A 60 mm propeller on a small ROV turns inside this part, which guides the water through it. Datum: the rotor axis, and the plane midway between the two screw holes above.
- Above it lies a deck with a groove 8 mm wide along the axis. The groove's floor is 37.5 mm above the axis and reaches from 13.5 mm ahead of the plane, where its corners have 3.2 mm radii, to 10.5 mm behind it.
- The deck is 4.5 mm thick there and has two 3.4 mm holes, 6 mm ahead of and behind the plane.
- The blade tips sweep from about 2.5 to 9.5 mm behind the plane and may wander 0.3 mm off the axis.
- A twin unit runs alongside, so stay within 34.5 mm of the axis sideways.
- It must go on from behind with the propeller fitted.
- Take 48 N along the axis, either way, in sea water with sand.
- 800 a year.

A 63 mm throat leaves the tips 1.5 mm, and 1.2 mm when they wander. I bore it and both mouths from thick 6061-T6 tube in one chucking, then mill the outside to 66 mm round a rib left standing on top. The wall is 1.5 mm. Each mouth opens to 63.5 mm along a short arc.

The rib is 7.9 mm wide for the 8 mm groove and runs the full 21 mm of length, with 4.5 mm radii where it meets the ring. From its top to the throat there are 6 mm of metal. An M3 × 10 screw with a 0.5 mm washer enters 5 mm, so its end stays 1 mm short of the throat.

With 48 N at 37.5 mm below the groove, the ring tries to rock about the rib's front edge. The rear screw then takes about 100 N, which is easy for M3. The finish is anodising, against salt.

The part in OpenSCAD (millimetres):

```openscad
/*
Duct.

The origin is on the rotor axis in the front mouth, 10.5 ahead of the plane midway between the screw holes; z points to the rear and -y up, to the deck.
*/

$fn = 240;
eps = 0.01;

DUCT_D = 66;
AXIS_DROP = 42;  // from the deck's top down to the rotor axis
M3 = 3;
DECK = 5;
HOLE_EDGE = 0.2;
GROOVE_W = 8;
GROOVE_DEPTH = 0.5;
DUCT_MOUTH = 63.5;
DUCT_L = 21;
DUCT_BORE = 63;  // the throat, 1.5 clear of the blade tips and 1.2 with all play taken up
DUCT_FLARE = 2.5;
RIB_W = GROOVE_W - 0.1;
RIB_R = 4.5;
RIB_H = AXIS_DROP - DECK + GROOVE_DEPTH;
DUCT_SCREW_PITCH = 12;
DUCT_SCREWS_Z = [for (s = [-1, 1]) DUCT_L / 2 + s * DUCT_SCREW_PITCH / 2];

// centres of the fillets between the rib and the round
FILLET_X = RIB_W / 2 + RIB_R;
FILLET_Y = -sqrt(pow(DUCT_D / 2 + RIB_R, 2) - pow(FILLET_X, 2));

// Extrudes a convex outline to the duct's length, with both ends chamfered.
module chamfered() {
    hull() {
        translate([0, 0, HOLE_EDGE])
            linear_extrude(DUCT_L - 2 * HOLE_EDGE) children();
        linear_extrude(DUCT_L) offset(delta = -HOLE_EDGE) children();
    }
}

// Hollows out a fillet and widens at both ends to chamfer its edges.
module fillet_cutter() {
    rotate_extrude()
        polygon([
            [0, -eps],
            [RIB_R + HOLE_EDGE, -eps],
            [RIB_R + HOLE_EDGE, 0],
            [RIB_R, HOLE_EDGE],
            [RIB_R, DUCT_L - HOLE_EDGE],
            [RIB_R + HOLE_EDGE, DUCT_L],
            [RIB_R + HOLE_EDGE, DUCT_L + eps],
            [0, DUCT_L + eps]
        ]);
}

module duct_body() {
    chamfered() circle(d = DUCT_D);
    chamfered() translate([-RIB_W / 2, -RIB_H]) square([RIB_W, RIB_H]);
    difference() {
        linear_extrude(DUCT_L)
            polygon([[0, 0], [-FILLET_X, FILLET_Y], [FILLET_X, FILLET_Y]]);
        for (s = [-1, 1])
            translate([s * FILLET_X, FILLET_Y, 0]) fillet_cutter();
    }
}

// The arc from the front mouth in to the throat, as [radius, z].
flare_out = (DUCT_MOUTH - DUCT_BORE) / 2;
flare_r = (pow(flare_out, 2) + pow(DUCT_FLARE, 2)) / (2 * flare_out);
flare_angle = asin(DUCT_FLARE / flare_r);
flare_steps = 8;
duct_flare = [
    for (i = [0 : flare_steps])
        let (a = flare_angle * (1 - i / flare_steps))
        [DUCT_BORE / 2 + flare_r * (1 - cos(a)), DUCT_FLARE - flare_r * sin(a)]
];

module duct_bore() {
    rotate_extrude()
        polygon(concat(
            [[0, -eps], [DUCT_MOUTH / 2, -eps]],
            duct_flare,
            [for (i = [flare_steps : -1 : 0]) [duct_flare[i][0], DUCT_L - duct_flare[i][1]]],
            [[DUCT_MOUTH / 2, DUCT_L + eps], [0, DUCT_L + eps]]
        ));
}

difference() {
    duct_body();
    duct_bore();
    for (z = DUCT_SCREWS_Z)
        translate([0, -RIB_H - eps, z])
            rotate([-90, 0, 0])
                cylinder(d = M3, h = RIB_H / 2 + eps);
}
```
